- Task: join one pole of a drone's supply to two motor feeds, on a circuit board that is later potted.
- Datum: the supply terminal. The two feeds lie 18 and 36 mm from it in a straight line.
- Each terminal is a 13 mm round socket with an M6 stud, 7 mm long.
- Current: 135 A in hover, 340 A for some seconds.
- Room on the board: 11 mm beyond the supply terminal, 46 mm the other way. Capacitors stand 8.4 mm from the line on one side.
- The board offers a copper land along the line of terminals.
- Resin buries it, so it can lose little heat.
- 12,000 a year.

Buried in resin, the bar must hardly warm at all. Copper, 16 x 8 mm, has 128 mm². Over the 36 mm between the end terminals its resistance is 0.0172 x 0.036 / 128 = 5 µΩ, or 2.4 µΩ for each 18 mm. Half the current leaves at the first feed, so the peak makes (340² + 170²) x 2.4 µΩ = 0.35 W, and hover a sixth of that. Copper tracks on the board could not come near this.

The thickness also serves the studs: 8 mm takes the full 7 mm of thread, so no nut is needed under the bar. At a tapped hole 10 x 8 = 80 mm² remain, or 4.3 A/mm² at the peak.

The width leaves 0.4 mm to the capacitors. At 52 mm long the bar runs 8 mm past each end terminal.

The section is a stock size of flat bar, so it is only sawn, tapped three times and tumbled. Tin plating lets it solder well and keeps the contact faces clean.

CAD program (build123d, mm):

```python
"""Bus bar. The supply terminal is at x = 31, and the feeds lie from it toward -x; the bar's underside, on the board, is at z = 0."""

import math
from build123d import *

TERMINALS = {"supply": 31, "front": 13, "rear": -5}
BAR_X = (-13, 39)
BAR_W = 16
BAR_T = 8
Z = Vector(0, 0, 1)
CUT = Mode.SUBTRACT
PITCH = {3: 0.5, 4: 0.7, 5: 0.8, 6: 1, 8: 1.25}


def tan(a):
    return math.tan(math.radians(a))


def rect(x0, x1, y0, y1, r=0):
    return [(x0, y0, r), (x1, y0, r), (x1, y1, r), (x0, y1, r)]


def rounded(corners, inset=0.0):
    """For each corner (x, y, radius) of an outline drawn inset: where its arc starts and ends, its radius (+ turns left) and its first direction."""
    points = [Vector(c[0], c[1]) for c in corners]
    hand = math.copysign(1, sum(p.cross(q).Z for p, q in zip(points, points[1:] + points[:1])))
    arcs = []
    for k, p in enumerate(points):
        a, b = (p - points[k - 1]).normalized(), (points[(k + 1) % len(points)] - p).normalized()
        left = math.copysign(1, a.cross(b).Z)
        q = p + Z.cross(a + b) * (hand * inset / (1 + a.dot(b)))
        r = max(corners[k][2] - inset * left * hand, 0.3) if corners[k][2:] and corners[k][2] else 0
        t = r * tan(a.get_angle(b) / 2)
        arcs.append((q - a * t, q + b * t, r * left, a))
    return arcs


def outline(corners, inset=0.0, on=Plane.XY):
    arcs, edges = rounded(corners, inset), []
    for (start, end, r, way), following in zip(arcs, arcs[1:] + arcs[:1]):
        edges += [Edge.make_tangent_arc(start, way, end)] if r else []
        edges.append(Edge.make_line(end, following[0]))
    return on * Face(Wire(edges))


def pad(corners, z0, z1, draft=0.0, on=Plane.XY, mode=Mode.ADD, inset=0.0):
    """An outline extruded from z0 to z1; it narrows on the way by the draft."""
    first = outline(corners, inset, on.offset(z0))
    if not draft:
        return extrude(first, abs(z1 - z0), dir=on.z_dir * math.copysign(1, z1 - z0), mode=mode)
    return loft([first, outline(corners, inset + abs(z1 - z0) * tan(draft), on.offset(z1))], ruled=True, mode=mode)


def drilled(at, along, d, depth):
    return {"at": tuple(at), "along": tuple(along), "d": d, "depth": depth}


def tapped(at, along, m, depth, pitch=None):
    return {**drilled(at, along, round(m - (pitch or PITCH[m]) + 0.01, 1), depth + 2 * (pitch or PITCH[m]) + 0.3 * m), "tap": m, "tap_depth": depth, **({"pitch": pitch} if pitch else {})}


def drill(holes):
    """Cuts drilled, countersunk, reamed and tapped holes; the depth runs to the drill's point."""
    tools = []
    for h in holes:
        r, point = h["d"] / 2, h["d"] / 2 / tan(59)
        wide, to = h.get("tap", h.get("ream", 0)) / 2, h.get("tap_depth", h["depth"] - point - 0.5)
        mouth = [(wide, -0.5), (wide, to), (r, to)] if wide else [(r, -0.5)]
        if "countersink" in h:
            mouth = [(h["countersink"] / 2 + 0.5, -0.5), (r, h["countersink"] / 2 - r)]
        tools.append(Plane(h["at"], z_dir=h["along"]) * Solid.revolve(outline([(0, -0.5), *mouth, (r, h["depth"] - point), (0, h["depth"])], on=Plane.XZ), 360, Axis.Z))
    add(tools, mode=CUT)


BAR_HOLES = [tapped((x, 0, BAR_T), -Z, 6, BAR_T + 2) for x in TERMINALS.values()]

with BuildPart() as bar:
    pad(rect(*BAR_X, -BAR_W / 2, BAR_W / 2), 0, BAR_T)
    drill(BAR_HOLES)

result = bar.part
```
